A locating ram slides down out of a square steel leg and needs a guide at the leg's lower end.

The ram is an anodised aluminium bar of 40 mm. It moves 380 mm at up to 0.2 m/s, once for each axle, and its top is still 81 mm above the leg's lower end when fully out. A 10 mm cross hole passes through the ram 55 mm below its top. The leg is a 60 mm tube with 3 mm walls, so 54 mm inside with small corner radii. It has a hole for an M4 screw in two opposite walls, on the centreline, 20 mm above its end. The screws are 8 mm long and must not touch the ram.

Nudging the axle puts up to 400 N sideways into the guide. Grease can't be relied on, and hall dust gets in. It should come out from below when worn. One per machine, 12 a year.

Sliding with little grease on anodised aluminium suits phosphor bronze, and the square leg suits a square block. At a dozen a year I mill it from solid.

The outside is 53.5 mm square with 5 mm corners, so it slips into the tube with 0.25 mm to each side and clears the tube's inner radii. The bore is 40.2 mm: close enough to guide, loose enough for dust and for a slightly skewed tube.

It is 40 mm long, which the ram still fills at full stroke, but for its cross hole, which then lies 26 mm above the leg's end. If the load falls on that side, the hole takes 79 mm² from the bearing area. The mean pressure is then 400 / (40 x 40 - 79) = 0.26 MPa, very low for bronze.

One cross hole at half height is tapped M4 from both sides. The wall there is 6.6 mm thick, and the screws stop 2 mm short of the ram. With the ram's pad and the two screws off, the bush drops from the leg.

CAD program (CadQuery, mm):

```python
"""Ram bush."""

import cadquery as cq

LEG = 60
LEG_WALL = 3
LEG_SCREW = 20
RAM_D = 40

PLUG = LEG - 2 * LEG_WALL - 0.5

bush = (
    cq.Workplane("XY")
    .rect(PLUG, PLUG)
    .extrude(2 * LEG_SCREW)
    .edges("|Z")
    .fillet(5)
    .faces("<Z")
    .workplane(origin=(0, 0, 0))
    .hole(RAM_D + 0.2)
)

screw_hole = (
    cq.Workplane("YZ", origin=(-PLUG / 2, 0, LEG_SCREW))
    .circle(4 / 2)
    .extrude(PLUG)
)

result = bush.cut(screw_hole)
```
